In a robot's base, a motor standing beside the main axis drives a hollow reducer. This part takes the drive from the motor's pinion to the reducer's input. Heights are from the input's face.

- Reducer input: spigot 80 mm across and 3.5 mm high, six M5 threads on a 98 mm circle.
- Pinion: module 2, 24 teeth, 20° pressure angle, axis 104 mm away, teeth from 7 to 29 mm. The ratio must be 10:3.
- Ball bearing 80 x 100 x 10, from 33 to 43 mm, steadies the part; its outer ring is in the housing.
- Housing: 87 mm radius round the teeth, ceiling at 32 mm.
- A fixed tube, 60 mm across, passes through the middle.
- Torque 64 N m at peak, 1,100 rpm, both directions, in grease.
- Yearly need: 300.

A 10:3 ratio against 24 teeth asks for 80, and module 2 then gives the 104 mm centre distance. The tip circle is 164 mm, which leaves 5 mm to the housing.

The teeth are 20 mm wide, from 8 to 28 mm, so the pinion overlaps them by 1 mm at each side. At peak they carry 64/0.08 = 800 N, or 20 MPa over width times module before the form factor. 42CrMo4, hobbed soft and then induction hardened, is chosen for wear at 9 m/s.

One turned piece holds both centrings: an 80 mm recess over the reducer's spigot, and an 80 mm journal for the bearing behind an 85 mm shoulder. Both are ground. The 65 mm bore clears the fixed tube by 2.5 mm.

The six M5 heads are sunk 6 mm deep. Standing proud they would reach 33 mm and strike the ceiling.

The model, in CadQuery:

```python
"""Centre gear. The face of the reducer's input, from which the brief counts its heights, is z = 170 here."""

import math
import cadquery as cq

LEAD = 0.5  # lead-in chamfers
CLEAR = {3: 3.4, 4: 4.5, 5: 5.5, 6: 6.6, 8: 9, 10: 11, 12: 13.5, 16: 18}


def polar(r, angle):
    return r * math.cos(math.radians(angle)), r * math.sin(math.radians(angle))


TUBE_D = 60
GEAR_M = 2
CENTRE_TEETH = 80
GEAR_Z, GEAR_TEETH_Z, GEAR_W, GEAR_PCD = 170, 178, 20, 98
CENTRE_BEARING, CENTRE_BEARING_Z = (80, 100, 10), 203
BACKLASH = 0.1

TEETH_TOP = GEAR_TEETH_Z + GEAR_W
TOP = CENTRE_BEARING_Z + CENTRE_BEARING[2]
HUB_R = 112 / 2
TIP_R = GEAR_M * (CENTRE_TEETH + 2) / 2
SHOULDER_R = 85 / 2
SEAT_R = (CENTRE_BEARING[0] + 0.01) / 2
RECESS_R, RECESS_TOP = 80.02 / 2, GEAR_Z + 4
BORE_R = (TUBE_D + 5) / 2


def tooth_gaps(teeth, z, wide):
    """The room round involute teeth of 20 degrees, one of them on +x."""
    pitch, involute = GEAR_M * teeth / 2, lambda a: math.tan(a) - a
    base, tip, root = pitch * math.cos(math.radians(20)), pitch + GEAR_M, pitch - 1.25 * GEAR_M
    half = lambda r: math.degrees((math.pi * GEAR_M / 2 - BACKLASH) / (2 * pitch) + involute(math.radians(20)) - involute(math.acos(base / r)))
    middle = (root + tip) / 2
    gaps = cq.Workplane("XY", origin=(0, 0, z)).circle(GEAR_M * (teeth + 4) / 2).moveTo(*polar(root, -half(root)))
    for k in range(teeth):
        turn = 360 * k / teeth
        gaps = (
            gaps.threePointArc(polar(middle, turn - half(middle)), polar(tip, turn - half(tip)))
            .lineTo(*polar(tip, turn + half(tip)))
            .threePointArc(polar(middle, turn + half(middle)), polar(root, turn + half(root)))
        )
        if k < teeth - 1:
            gaps = gaps.lineTo(*polar(root, turn + 360 / teeth - half(root)))
    return gaps.close().extrude(wide)


# half section: up the outside, then down the bore
blank = (
    cq.Workplane("XZ")
    .polyline([
        (HUB_R - LEAD, GEAR_Z),
        (HUB_R, GEAR_Z + LEAD),
        (HUB_R, GEAR_TEETH_Z),
        (TIP_R - LEAD, GEAR_TEETH_Z),
        (TIP_R, GEAR_TEETH_Z + LEAD),
        (TIP_R, TEETH_TOP - LEAD),
        (TIP_R - LEAD, TEETH_TOP),
        (SHOULDER_R, TEETH_TOP),
        (SHOULDER_R, CENTRE_BEARING_Z - LEAD),
        (SHOULDER_R - LEAD, CENTRE_BEARING_Z),
        (SEAT_R, CENTRE_BEARING_Z),
        (SEAT_R, TOP - LEAD),
        (SEAT_R - LEAD, TOP),
        (BORE_R + LEAD, TOP),
        (BORE_R, TOP - LEAD),
        (BORE_R, RECESS_TOP + LEAD),
        (BORE_R + LEAD, RECESS_TOP),
        (RECESS_R, RECESS_TOP),
        (RECESS_R, GEAR_Z + LEAD),
        (RECESS_R + LEAD, GEAR_Z),
    ])
    .close()
    .revolve(360, (0, 0, 0), (0, 1, 0))
)

drilled = (
    blank.copyWorkplane(cq.Workplane("XY", origin=(0, 0, TEETH_TOP)))
    .polarArray(GEAR_PCD / 2, 0, 360, 6)
    .cboreHole(CLEAR[5], 10, 6)
)

result = drilled.cut(tooth_gaps(CENTRE_TEETH, GEAR_TEETH_Z, GEAR_W))
```
